Finished turned parts, fresh from a lathe and still carrying chips, are gripped by three fingers on a bought air gripper. Design the finger; 360 a year.

- The gripper's three base jaws stand 120° apart. Each is flat on top and 20 mm wide, runs from 13 to 54 mm from the centre when open, and moves 8 mm inward.
- Each has M5 threads, 10 deep, at 20, 30, 40 and 50 mm from the centre. The finger must be movable outward along them for larger parts.
- At the innermost setting it must hold parts from 10 to 26 mm across.
- It should grip at least 25 mm of a part's length, measured from the jaw's top.
- Each jaw presses with 330 N.
- Keep the outer end low, as the hand works close to the chuck.

Chips wear a gripping face, so I mill the finger from C45, then harden and blacken it.

It is 41 long, as long as the jaw, 20 wide and 31 high, with an upright gripping face over the full height. For a 10 mm part the faces stand 5 mm from the centre. There each finger may be only 5 x tan 60° = 8.7 mm to either side before it meets its neighbour, and a square nose would be 10. So both front edges are chamfered by 6 mm, leaving a face 8 mm wide.

Two M5 screws, 7 and 17 mm from the face, match neighbouring threads. With four threads in the jaw that gives three settings, 10 mm apart. Their heads sink in one pocket 9 mm wide, which runs from 2 to 22 mm behind the face, down to a 5 mm floor, clear of the part. That leaves 2 mm of steel behind the middle of the face. Over 25 mm of gripped length, 330 N bends it with under 50 N/mm2, little for hardened C45. The grip tips the finger with 330 x 31 = 10 N m, some 200 N on the front screw at the innermost setting. At the outermost the jaw ends only 4 mm behind the rear screw, and the front one takes some 680 N, still little for an M5.

Behind the pocket the top slopes from 31 down to 15 mm at the outer end, to keep clear of the chuck.

With round screw holes the finger would miss both ends of its range: the faces would open to just 26 mm, so a part of that size would have no play to enter, and at 10 mm the jaws would be at the end of their stroke and not press. So both screw holes are slots 6.5 mm long, lengthwise. The finger can be set 0.5 mm further in for the smallest parts, where the faces go from 25 down to 9 mm across, and 0.5 mm further out for the largest, from 27 down to 11. All three are set against a 9 mm plug with the jaws closed, or a 27 mm one with the jaws open, so that they still close on one centre. Friction holds them there: at 5.5 N m the two screws clamp with some 11 kN, and a tenth of that is over three times the 330 N.

The part in FreeCAD (millimetres):

```python
"""Upper finger. Its origin is the middle of the gripping face's lower edge, on the jaw's top; +x points away from the gripper's centre."""

import FreeCAD as App
import Part
from FreeCAD import Vector

CLEAR = {2.5: 2.9, 3: 3.4, 4: 4.5, 5: 5.5, 6: 6.6, 8: 9, 10: 11}
UPPER_GRIPPER = dict(jaw=20, jaw_in=13, jaw_out=54,
                     finger=31, tip=24, heel=15, holes=(7, 17))
FINGER_SCREW = 5
FINGER_FLOOR = 5
FINGER_NOSE = 6
FINGER_SET = 0.5  # how far the finger can be set in or out from the middle of its slots

g = UPPER_GRIPPER


def slot(x, z, overall, width, height):
    """A slot along x, centred on (x, 0), from z up."""
    r = width / 2
    x1 = x - overall / 2 + r
    x2 = x + overall / 2 - r
    wire = Part.Wire([
        Part.LineSegment(Vector(x1, -r, z), Vector(x2, -r, z)).toShape(),
        Part.Arc(Vector(x2, -r, z), Vector(x2 + r, 0, z), Vector(x2, r, z)).toShape(),
        Part.LineSegment(Vector(x2, r, z), Vector(x1, r, z)).toShape(),
        Part.Arc(Vector(x1, r, z), Vector(x1 - r, 0, z), Vector(x1, -r, z)).toShape(),
    ])
    return Part.Face(wire).extrude(Vector(0, 0, height))


length = g["jaw_out"] - g["jaw_in"]
points = [(0, 0), (length, 0), (length, g["heel"]), (g["tip"], g["finger"]), (0, g["finger"]), (0, 0)]
profile = Part.makePolygon([Vector(x, -g["jaw"] / 2, z) for x, z in points])
part = Part.Face(profile).extrude(Vector(0, g["jaw"], 0))

nose = [e for e in part.Edges if abs(e.CenterOfMass.x) < 0.01 and e.BoundBox.YLength < 0.01]
part = part.makeChamfer(FINGER_NOSE, nose)

for x in g["holes"]:
    part = part.cut(slot(x, 0, CLEAR[FINGER_SCREW] + 2 * FINGER_SET, CLEAR[FINGER_SCREW], FINGER_FLOOR))

# one pocket for both heads
part = part.cut(slot(sum(g["holes"]) / 2, FINGER_FLOOR,
                     g["holes"][1] - g["holes"][0] + 9 + 2 * FINGER_SET, 9, g["finger"] - FINGER_FLOOR))

result = part.removeSplitter()
Part.show(result)
```
